We need the top plate of a small contest robot with a bat theme, 150 a year, used indoors by children who will pick the 550 g robot up by it. Datum: the axle line and the centre line, x forward, y left. It sits on four M3 tapped posts at (−31.5, ±44) and (164, ±29), screwed from above. Two more tapped posts stand on top of it at (15, ±37), screwed from below; a USB plug passes close under the right one.

A sloping launcher rises through the plate, centred on y −4.5. It needs 36 mm of width from x 55 to 84, 29 mm on to x 94, and 20 mm on to x 130, plus clearance. Circuit boards lie underneath from x −36 to 41, within y ±36, and their plugs should be reachable from above. The battery's plug, 4.2 mm along x and 5.8 mm along y, stands at (−31.5, −25). Stay within x −50 to 212 and y ±65.

A flat plate with many cut-outs, 150 times a year, suits the laser: 3 mm black cast acrylic, with no tool to pay for. The outline is 251 by 120 mm, with a waist, and edge slots and chevrons that carry the bat theme. Left sharp, its outward corners could hurt a child; the worst would be two 44° spikes at (206.5, ±11.5). So every outward corner of the outline is rounded to a radius of 1.5 mm, which takes those two tips back by 2.5 mm.

One long opening serves both launcher and boards. It is 61 mm wide over the boards and narrows to a point at x 179. At x 84 its edge is still 24.3 mm from the centre line, and the launcher reaches 22.5 on the right, so 1.8 mm remains.

The battery's plug needs a notch in the opening: with a rear edge at x −30.5, as on the left, 3.1 of the plug's 4.2 mm would be under the plate. So the opening is taken back to x −36.5 from y −18 to −30, and the right tail slot starts at y −39 instead of −13. The edge lies 2.9 mm behind the plug and leaves a rim of 4.5 mm, still wider than the 3.5 mm at y ±6. The slot must not run into the opening: the 9 mm of plate between them tie the rim to the rear post, and a child may lift the robot by that rim.

The four post screws sit in shallow 5 mm countersinks. These are only 0.8 mm deep and leave 2.2 mm of full-bore acrylic under the head, which stands 0.65 mm proud. The two screws from below get 6 mm sinks, so their heads stand out only 0.15 mm and the USB plug passes.

CAD program (build123d, mm):

```python
"""Upper deck."""

from build123d import *

M3_HOLE = 3.4
SHALLOW_SINK = 5
FLUSH_SINK = 6
SHEET = 3
DECK_TAIL = [(-45, 0), (-36.5, 6), (-41, 13), (-41, 30), (-45, 36), (-45, 51.5), (-36, 60), (48, 60), (68, 57.5)]
WAIST_RADIUS = 57
DECK_NOSE = [(110, 39), (143.5, 39), (151.5, 48.5), (166.5, 54), (167, 59), (186.5, 51.5), (186.5, 43.5), (206, 35.5),
             (206, 26), (201.5, 15.5), (201.5, 13.5), (206.5, 11.5), (201.5, 9.5), (201.5, 4.5), (206.5, 0)]
OUTWARD_CORNERS = [(-45, 0), (-41, 13), (-45, 36), (-45, 51.5), (-36, 60), (48, 60), (68, 57.5), (151.5, 48.5), (167, 59), (186.5, 51.5),
                   (206, 35.5), (206, 26), (206.5, 11.5), (206.5, 0)]
CORNER_RADIUS = 1.5
TAIL_SLOT = [(-36.5, 13), (-33.5, 13), (-33.5, 32), (-37.5, 39), (-37.5, 49.5), (-30.5, 54.5), (-33, 57), (-40.5, 51), (-40.5, 38), (-36.5, 31)]
RIGHT_TAIL_SLOT = [(-37.5, -39), (-37.5, -49.5), (-30.5, -54.5), (-33, -57), (-40.5, -51), (-40.5, -39)]  # shorter, to clear the plug's notch
WING_SLOT = [(146.5, 38.5), (149, 36.5), (155, 43.5), (172, 49.5), (172.5, 51.5), (181, 48), (182, 50.5), (169.5, 55.5), (169, 52), (153, 46)]
NOSE_SLOT = [(187, 37.5), (200, 32), (201, 34.5), (188, 40)]
DECK_POSTS = [(-31.5, 44), (164, 29)]
OPENING = [(-33, 0), (-33, 6), (-30.5, 9), (-30.5, 27), (-26, 30.5), (22, 30.5), (157, 17), (179, 0)]
PLUG_NOTCH = [(-36.5, -18), (-36.5, -30), (-26, -30), (-26, -18)]  # over the battery's plug, on the right only
LARGE_CHEVRON = [(0, 0), (-8, 6), (-7.5, 3), (-4, 0)]
SMALL_CHEVRON = [(0, 0), (-5, 5), (-5, 2), (-3, 0)]
LARGE_FIRST, LARGE_Y, LARGE_PITCH, LARGE_COUNT = -9, 45.5, 20, 5
SMALL_FIRST, SMALL_Y, SMALL_PITCH, SMALL_COUNT = 93, 32, 16, 4
TURNED_CHEVRON, TURNED_ANGLE = (82, 36.5), -45
FLANK_SLOT = [(141, 22.5), (157.5, 20.5), (169, 11.5), (174, 13), (170, 14.5), (158.5, 23), (142, 25)]
ARROW_SLOT = [(186.5, 0), (176.5, 8), (175, 6), (182.5, 0)]
SPARE_HOLE = 3
UPPER_SPARE = (188, 14.5)
LIGHT_POST = (15, 37)


def both(*points):
    """Each point of the left side, and its twin on the right."""
    return [(x, side * y) for x, y in points for side in (1, -1)]


def whole(half):
    """A closed outline from its left half, which starts and ends on the centre line."""
    return half + [(x, -y) for x, y in reversed(half[1:-1])]


UPPER_SINKS = both(*DECK_POSTS)


def deck_half():
    """The left half of the deck's outline, with the edge slots that both sides share."""
    with BuildSketch() as half:
        with BuildLine():
            Polyline(*DECK_TAIL)
            RadiusArc(DECK_TAIL[-1], DECK_NOSE[0], -WAIST_RADIUS)
            Polyline(*DECK_NOSE, DECK_TAIL[0])
        make_face()
        for slot in (WING_SLOT, NOSE_SLOT):
            Polygon(*slot, align=None, mode=Mode.SUBTRACT)
    return half.sketch


with BuildPart() as deck:
    with BuildSketch():
        add(deck_half())
        for cut_out in (OPENING, FLANK_SLOT, ARROW_SLOT):
            Polygon(*cut_out, align=None, mode=Mode.SUBTRACT)
        with Locations(*[(LARGE_FIRST + k * LARGE_PITCH, LARGE_Y) for k in range(LARGE_COUNT)]):
            Polygon(*whole(LARGE_CHEVRON), align=None, mode=Mode.SUBTRACT)
        with Locations(*[(SMALL_FIRST + k * SMALL_PITCH, SMALL_Y) for k in range(SMALL_COUNT)], Location(TURNED_CHEVRON, TURNED_ANGLE)):
            Polygon(*whole(SMALL_CHEVRON), align=None, mode=Mode.SUBTRACT)
        with Locations(UPPER_SPARE):
            Circle(SPARE_HOLE / 2, mode=Mode.SUBTRACT)
        mirror(about=Plane.XZ)
        for cut_out in (TAIL_SLOT, RIGHT_TAIL_SLOT, PLUG_NOTCH):
            Polygon(*cut_out, align=None, mode=Mode.SUBTRACT)
    extrude(amount=SHEET, dir=(0, 0, 1))
    # children lift the robot by this plate, so no outward corner stays sharp
    corners = [edge for edge in deck.edges().filter_by(Axis.Z)
               if (round(edge.center().X, 2), round(abs(edge.center().Y), 2)) in OUTWARD_CORNERS]
    fillet(corners, CORNER_RADIUS)
    with Locations(*[(x, y, SHEET) for x, y in UPPER_SINKS]):
        CounterSinkHole(M3_HOLE / 2, SHALLOW_SINK / 2, SHEET, 90)
    with Locations(*[Location((x, y, 0), (180, 0, 0)) for x, y in both(LIGHT_POST)]):
        CounterSinkHole(M3_HOLE / 2, FLUSH_SINK / 2, SHEET, 90)  # flush heads let the USB plug pass

result = deck.part
```
